We need the hand lever of an over-centre latch clamp. Take the pivot axis as datum, with the lever closed and x running toward the hand; the mounting face is 31.5 mm below.

It turns on an 11.88 mm pin through a fixed lug 9.5 mm thick, with a crown of radius 12.5 and ends sloping 13° from upright. At x = 40, level with the pivot, it carries a swivelling cross pin of 19.88 mm. Nuts beside that pin come within 15 mm of the centre line.

Closed, it must rest on a flat pad 20.5 mm below the pivot, from x = 32 to 57 and 24 mm wide. Open, it must stop against the lug's front slope at 153.5°.

The cross pin pushes it toward the pivot with 33.3 kN. A gloved hand applies 200 N and needs 45 mm above the mounting face. A soft cover about 2 mm thick goes over the handle. Nothing may stand more than 68 mm above the pivot. Make 20,000 a year, for damp, oily workshops.

Between its two pins this lever is a short, heavily pressed strut; beyond them it only carries a hand. So the fork is 22 mm wide and the handle 10 mm.

It is investment cast in 42CrMo4, with the slot and the large bore formed in the wax, then tempered. The stop, slot and bores are finished in one set-up, because their positions set the locking angle.

A 10 mm slot leaves two 6 mm cheeks, each bearing 16,650 / (6 × 11.9) = 233 MPa on the pin. The slot's floor clears the lug's crown by 2.2 mm. It is tilted 21°, so that its heel meets the lug's slope at 153.5°.

The boss is 24 mm wide, 3 mm clear of the nuts on each side, with a 4.5 mm wall around its 20 mm bore. A foot under it reaches the pad.

The handle climbs to 48 mm above the pivot, which gives the hand its room, and thins from about 20 mm deep to 11.5 mm at the tip.

The model, in build123d:

```python
"""Lever."""

from functools import cache
from math import acos, cos, degrees, radians, sin
from build123d import *

EDGE_R = 1
RECESS_R = 0.5
HOLE_EDGE = 0.5  # chamfer at both ends of the cross pin's bore
PIVOT_Z = 31.5
LUG_R = 12.5
LUG_SLOPE = 13
PAD_Z = 11
OPEN = 153.5
CRANK, FORK_W, SLOT_W, NOSE_R, BELLY_R, LEVER_EDGE = 40, 22, 10, 12, 60, 2
BOSS_R, BOSS_W, BOSS_BORE = 14.5, 24, 20
STOP_X, STOP_L, STOP_W, STOP_TAPER, STOP_DROP = 37.5, 16, 17.5, 14, PIVOT_Z - PAD_Z
BACK_SLOPE, BACK_L, CREST_R = 34.5, 39, 60
NECK_SLOPE, NECK_AT, NECK_L, NECK_H, NECK_R = 35, 46, 7, 10.5, 4  # where the fork narrows to the handle
HANDLE_W, HANDLE_MID, HANDLE_END, HANDLE_TIP_H = 10, (90, 46), (153, 48), 11.5
FLUTE, FLUTE_DEPTH, FLUTE_TAPER = [(57, 27.5), (116, 41.5), (57, 35)], 0.5, 70
FLOOR_SLOPE = 21  # wide open, the heel of the slot's floor rests on the lug's front slope
WEDGE = radians(BACK_SLOPE + LUG_SLOPE + OPEN - 180)
FLOOR_AT = Vector((LUG_R + NOSE_R * sin(WEDGE)) / cos(WEDGE), NOSE_R).rotate(Axis.Z, BACK_SLOPE - FLOOR_SLOPE).X
PIVOT_D = 12
HEAD_EDGE = 0.8
ALONG_Y = (90, 0, 0)
STANDING = (Align.CENTER, Align.CENTER, Align.MIN)


def side_edges(part):
    """The outline on both sides of a shape that is symmetric in y."""
    return part.faces().filter_by_position(Axis.Y, -0.1, 0.1).edges().filter_by(lambda e: abs(e.center().Y) > 1)


def bore(diameter, length, edge=HOLE_EDGE):
    """A hole along z, chamfered at both ends."""
    with BuildPart() as hole:
        with Locations((0, 0, -length / 2)):
            Cone(diameter / 2 + edge, diameter / 2, edge, align=STANDING)
        mirror(about=Plane.XY)
        Cylinder(diameter / 2, length)
    return hole.part


def lever_outline():
    """Side view: nose, hollow belly, boss, back and handle."""
    a, b = NOSE_R + BELLY_R, BOSS_R + BELLY_R
    belly_way = 360 - degrees(acos((a * a + CRANK * CRANK - b * b) / (2 * a * CRANK)))
    belly_centre = Vector(a, 0).rotate(Axis.Z, belly_way)
    with BuildSketch() as outline:
        with BuildLine():
            nose = CenterArc((0, 0), NOSE_R, 90 + BACK_SLOPE, belly_way - 90 - BACK_SLOPE)
            belly = TangentArc(nose @ 1, belly_centre + (Vector(CRANK, 0) - belly_centre) * BELLY_R / b, tangent=nose % 1)
            boss = TangentArc(belly @ 1, Vector(BOSS_R, 0).rotate(Axis.Z, NECK_SLOPE) + (CRANK, 0), tangent=belly % 1)
            neck = PolarLine(boss @ 1, NECK_H, 90 + NECK_SLOPE)
            back = PolarLine(nose @ 0, BACK_L, BACK_SLOPE)
            top = ThreePointArc(back @ 1, HANDLE_MID, HANDLE_END)
            tip = TangentArc(top @ 1, top @ 1 - (0, HANDLE_TIP_H), tangent=top % 1)
            TangentArc(tip @ 1, neck @ 1, tangent=tip % 1)
        make_face()
        fillet(outline.vertices().sort_by_distance(back @ 1)[0], CREST_R)
        fillet(outline.vertices().sort_by_distance(neck @ 1)[0], NECK_R)
    return outline.sketch


def flutes(width):
    """The shallow, tapering hollow in each side of the handle; the grip follows it."""
    with BuildPart() as part:
        with BuildSketch(Plane.XZ.offset(width / 2 - FLUTE_DEPTH)) as floor:
            Polygon(*FLUTE, align=None)
            fillet(floor.vertices(), RECESS_R)
        extrude(amount=FLUTE_DEPTH, taper=-FLUTE_TAPER)
        mirror(about=Plane.XZ)
    return part.part


@cache
def lever_body():
    """The lever without its slot and bores."""
    far = 2 * HANDLE_END[0]
    with BuildPart() as body:
        with BuildSketch(Plane.XZ):
            add(lever_outline())
        extrude(amount=FORK_W, both=True)
        with BuildSketch(Plane.XY.rotated((0, -NECK_SLOPE, 0))) as plan:  # thick fork, slim handle
            side = [(-far, FORK_W / 2), (NECK_AT, FORK_W / 2), (NECK_AT + NECK_L, HANDLE_W / 2), (far, HANDLE_W / 2)]
            Polygon(*[(x, -y) for x, y in side], *side[::-1], align=None)
            fillet(plan.vertices().filter_by_position(Axis.X, 0, far / 2), NECK_R)
        extrude(amount=far, both=True, mode=Mode.INTERSECT)
        fillet(side_edges(body), LEVER_EDGE)
        add(flutes(HANDLE_W), mode=Mode.SUBTRACT)
        with BuildSketch(Plane.XY.offset(-BOSS_BORE / 2)), Locations((STOP_X, 0)):  # stop pad
            RectangleRounded(STOP_L, STOP_W, NECK_R)
        extrude(amount=STOP_DROP - BOSS_BORE / 2, dir=(0, 0, -1), taper=STOP_TAPER)
        fillet(body.edges(Select.NEW), EDGE_R / 2)
        with BuildPart() as boss, Locations((CRANK, 0, 0)):
            Cylinder(BOSS_R, BOSS_W, rotation=ALONG_Y)
            chamfer(boss.edges().filter_by(GeomType.CIRCLE), HEAD_EDGE)
    return body.part


def slot(width, floor):
    """The room between the fork's cheeks."""
    with BuildPart() as room, Locations(Rot(0, -FLOOR_SLOPE, 0) * Pos(floor - CRANK / 2, 0, 0)):
        Box(CRANK, width, 2 * CRANK)
    return room.part


with BuildPart() as lever:
    add(lever_body())
    add(slot(SLOT_W, FLOOR_AT), mode=Mode.SUBTRACT)
    Cylinder(PIVOT_D / 2, FORK_W, rotation=ALONG_Y, mode=Mode.SUBTRACT)
    with Locations((CRANK, 0, 0)):
        add(bore(BOSS_BORE, BOSS_W), rotation=ALONG_Y, mode=Mode.SUBTRACT)

result = lever.part
```
